Under the steel deck of a driverless pallet truck, two cranks of the lift linkage swing on 20 mm pins, and each pin is held by a pair of hangers; design the hanger. The pin's axis lies 185.5 mm below the deck's underside, and the 20 mm thick crank needs a gap of 22 mm between the two hangers. At full load a pin pushes up with about 10 kN and fore and aft with 2.5 kN, shared by its pair. The holes have to line up although the chassis is welded, and 800 hangers are needed a year.

The load goes almost straight up into the deck, so a flat plate standing on edge does the job. I cut it by laser from 12 mm S355 and weld it to the deck.

Each hanger takes half the pin's load: 5,000 / (12 x 20) = 21 MPa in the hole. The fore-and-aft share of 1.25 kN bends the root with 1,250 x 185.5 = 232 N·m. I therefore let the plate widen from a 22 mm radius round the pin to 80 mm at the deck, where the stress is 232,000 / 12,800 = 18 MPa. Straight flanks between the two save weight and cost nothing to cut.

The laser leaves only a pilot hole. Each pair is reamed to 20 mm in one pass after welding, since holes finished before would no longer line up.

The part in FreeCAD (millimetres):

```python
"""Long lug, the hanger, with its hole as reamed.

The origin lies on the pin's axis, in the middle of the plate's thickness; the deck's underside is at z = 185.5.
As in the truck, x runs to the right, y toward the fork tips and z up.
"""

import math
import FreeCAD as App
import Part
from FreeCAD import Vector


def sin(angle):
    return math.sin(math.radians(angle))


def cos(angle):
    return math.cos(math.radians(angle))


def polar(r, angle, centre=(0, 0)):
    return centre[0] + r * cos(angle), centre[1] + r * sin(angle)


DECK_Z = 326
LUG_T = 12
LIFT = 115
PIN_D = 20
CRANK_L = 190
CRANK_ANGLE = math.degrees(math.asin(LIFT / 2 / CRANK_L))
CRANK_ARM = polar(CRANK_L, 180 - CRANK_ANGLE)
SHAFT = (270, 83)
ROCKER_PIN = (SHAFT[0] + CRANK_ARM[0], SHAFT[1] + CRANK_ARM[1])
LONG_LUG = DECK_Z - ROCKER_PIN[1]


def make_long_lug():
    r, half_width = 22, 40
    x = -LUG_T / 2

    # The straight flanks run from the top corners tangentially into the round end
    normal = math.degrees(math.atan2(LONG_LUG, half_width) - math.acos(r / math.hypot(half_width, LONG_LUG)))
    y, z = polar(r, normal)
    right, left = Vector(x, y, z), Vector(x, -y, z)
    top_right = Vector(x, half_width, LONG_LUG)
    top_left = Vector(x, -half_width, LONG_LUG)

    profile = Part.Wire([
        Part.Arc(left, Vector(x, 0, -r), right).toShape(),
        Part.LineSegment(right, top_right).toShape(),
        Part.LineSegment(top_right, top_left).toShape(),
        Part.LineSegment(top_left, left).toShape(),
    ])
    plate = Part.Face(profile).extrude(Vector(LUG_T, 0, 0))
    pin_hole = Part.makeCylinder(PIN_D / 2, 50, Vector(-25, 0, 0), Vector(1, 0, 0))
    return plate.cut(pin_hole)


result = make_long_lug()
Part.show(result)
```
